Please draw a closing plate for the vehicle's trim positions, for use wherever we don't want weight. It should add no more than 40 g in the sea.

Four of the vehicle's eight positions get one. Two of these are recesses in a foam float: 195 x 49, corners of 6.5, 4 deep, and open below through the float's lower edge, but for 12.5 mm at the end nearest midships. Behind each is a ballast bay of 132 x 38 that the plate has to cover. The other two are flat on the deck's side wall, which is 52 high with its top 5 rounded; the inserts there sit at mid-height. Every position has two M6 threaded inserts, 20 deep, on its long centre line and 164 apart. Nothing may snag a rope along the side. Yearly need: 80.

The plate has to be almost weightless in water yet stiff enough for screws. Acetal does both: 192 x 46 x 6, less bevel and holes, is 48 cm3, and at 0.39 g/cm3 more than sea water it weighs about 19 g submerged. It soaks up little water and does not corrode.

I cut the outline by laser from 6 mm sheet, which needs no tooling. It leaves 1.5 mm at the top and both ends of the recess, which is open below, and the 5 mm corners keep that gap even. It stands 2 mm proud of the foam, but 6 at the recess's open lower edge and on the deck's wall. It lies flat in the recess; on the deck its top 2 mm overlap the rounding, which leaves a gap of 0.4, so a rope cannot get behind it. With square edges it would still snag one, as a 6 mm step catches any rope less than 12 thick. So a router takes a 4 mm bevel at 45 degrees off the outer edge all round. That leaves a step of 2, which catches only line less than 4 thick. The bevel also widens the gap in the recess, from 1.5 at its floor to 3.5 at the foam's face, which is still too narrow for a rope of 4.

Two countersunk holes, 164 apart, take M6 screws. The heads, about 13.5 across, finish flush, so a rope slides over them, and 6 mm of thickness holds the whole cone. An M6 x 25 screw reaches 19 mm into the insert.

CAD program (OpenSCAD, mm):

```openscad
// Trim blank.

$fn = 96;

CLEAR = [[3, 3.4], [4, 4.5], [5, 5.5], [6, 6.6], [8, 9.0]];
TRIM_L = 192;
TRIM_H = 46;
TRIM_T = 6;
TRIM_R = 5;
TRIM_BEVEL = 4;  // lets a rope slide over the edge; less than TRIM_R
TRIM_PITCH = 164;
SIDES = [-1, 1];
eps = 0.01;

module bored(d, depth) {
    translate([0, 0, -depth - eps])
        cylinder(d = d, h = depth + eps);
}

// The seat of an ISO 10642 screw.
module countersunk(d, depth) {
    head = round(10 * (2.24 * d + 0.05)) / 10;
    cone_h = head / 2 - 0.5;
    translate([0, 0, 0.5]) {
        bored(lookup(d, CLEAR), depth + 0.5);
        translate([0, 0, -cone_h])
            cylinder(r1 = 1, r2 = head / 2 + 0.5, h = cone_h);
    }
}

module plate() {
    hull()
        for (x = SIDES, y = SIDES)
            translate([x * (TRIM_L / 2 - TRIM_R), y * (TRIM_H / 2 - TRIM_R), 0]) {
                cylinder(r = TRIM_R, h = TRIM_T - TRIM_BEVEL);
                cylinder(r = TRIM_R - TRIM_BEVEL, h = TRIM_T);
            }
}

difference() {
    plate();
    for (end = SIDES)
        translate([end * TRIM_PITCH / 2, 0, TRIM_T])
            countersunk(6, TRIM_T);
}
```
